The lid of a flat electronics module needs support in mid-span, at two places where the circuit board is also fastened. One part should do both jobs at each place; that makes 4,000 a year.

Take the board's top face as zero. The board is 2.4 mm thick with a 3.2 mm hole. Directly below it stands a steel standoff with an M3 thread 5 mm deep. The lid's underside is at +33.6 mm, and an M3 screw comes through it and reaches 3 mm further down. The nearest wall is 5 mm from the axis. The post clamps the board and carries handling loads on the lid. It must go in from above with an ordinary socket wrench.

A hexagon bar gives the wrench its flats over the whole length, so no head has to be machined. At 6 mm across flats its corners reach 3.5 mm from the axis, inside the 5 mm available, and 1.5 mm of wall remains round an M3 thread.

The body is 33.6 mm long, exactly from board to lid. Below it an M3 stud of 6.5 mm passes the 2.4 mm board and enters the standoff by 4.1 mm, short of its 5 mm depth. An undercut of 2.3 mm diameter next to the body lets the shoulder seat flat on the board. The top is tapped 7 mm deep in a 9 mm drilled hole, ample for the screw's 3 mm.

Free-cutting steel 11SMnPb30 suits the sawing, turning and threading; zinc protects it.

The model, in CadQuery:

```python
"""Cover post."""

import math

import cadquery as cq

T = 1
HEIGHT = 42
M3 = 3
BOARD_Z = 5
BOARD_T = 2.4
DECK = BOARD_Z + BOARD_T
POST_AF, POST_L, POST_STUD, POST_TAP = 6, HEIGHT - T - DECK, 6.5, 7


def turned(profile):
    """A round piece from its (radius, z) corners."""
    return cq.Workplane("XZ").polyline(profile).close().revolve(360, (0, 0), (0, 1))


post = (
    cq.Workplane("XY")
    .polygon(6, POST_AF / math.cos(math.pi / 6))
    .extrude(POST_L)
    .union(turned([(0, -POST_STUD), (1.1, -POST_STUD), (M3 / 2, 0.4 - POST_STUD), (M3 / 2, -1.1), (1.15, -1.1), (1.15, 0), (0, 0)]))
    .faces(">Z")
    .workplane(origin=(0, 0, POST_L))
    .cboreHole(2.5, M3, POST_TAP, POST_TAP + 2)
)

result = post
```
